A quilting machine of about 1,100 kg stands on four corner posts. This part closes the lower end of a post and passes its load to a screw-in levelling foot.

- Post: rectangular tube 120 × 100 mm outside, wall 8 mm, outer corners of 10 mm radius, mild steel. Datum is the centre of its end.
- Cross member: its 8 mm end plate is bolted flat to the post's inner face, one of the two 100 mm wide, with its lower edge level with the post's end.
- Levelling foot: M16 stud on the datum axis, screwed in from below and secured by a thin lock nut against this part's underside. The stud may run on up into the post.
- Load: on an uneven floor two feet carry everything, so 5.4 kN upward on the stud.
- The foot is reset after each move, about once a year.
- Indoors, dry, with lint.
- 800 a year.

The stud needs a thread that survives repeated setting, and the post needs a closed end. One thick plate does both, with no separate nut to hold inside the tube.

I choose 15 mm of S235. That gives the M16 thread 15 mm of engagement, more than an ordinary nut's height. Bending is then no issue. Taken as a beam across the 84 mm between the post's inner walls, and 104 mm wide beside the hole, the plate sees 29 MPa at 5.4 kN.

The outline repeats the post's, 120 × 100 mm with 10 mm corners, so nothing sticks out at floor level and the weld runs round the joint. With square edges the weld would lie on the surface: left proud, it would hold the cross member's end plate off the post's inner face, and ground flush there, hardly any of it would be left. So the plate has a 4 mm bevel at 45° round its upper edge. The weld fills it and is ground flush on that face, where it stays 4 mm deep; the other 4 mm of the post's 8 mm wall bears on the plate directly. The blank is laser cut and the bevel milled; the hole is drilled and tapped M16 in the centre. The plate is welded to the post and powder coated with it, with the tapped hole plugged to keep the powder out of the thread.

The part in FreeCAD (millimetres):

```python
"""Sole plate. Drawn from the centre of its underside; the post's end, the datum, meets its top at z = SOLE_T."""

import FreeCAD as App
import Part
from FreeCAD import Vector

SIDE_W = 120
SIDE_R = 10
POST_D = 100
SOLE_T = 15
WELD_BEVEL = 4  # room for the weld, which is ground flush under the cross member's end plate

plate = Part.makeBox(SIDE_W, POST_D, SOLE_T, Vector(-SIDE_W / 2, -POST_D / 2, 0))
corners = [e for e in plate.Edges if e.BoundBox.ZLength > SOLE_T / 2]
plate = plate.makeFillet(SIDE_R, corners)

top_edges = [e for e in plate.Edges if e.CenterOfMass.z > SOLE_T - 0.01]
plate = plate.makeChamfer(WELD_BEVEL, top_edges)  # before the hole, whose edge stays as it is

hole = Part.makeCylinder(16 / 2, SOLE_T + 2, Vector(0, 0, -1))
result = plate.cut(hole)
Part.show(result)
```
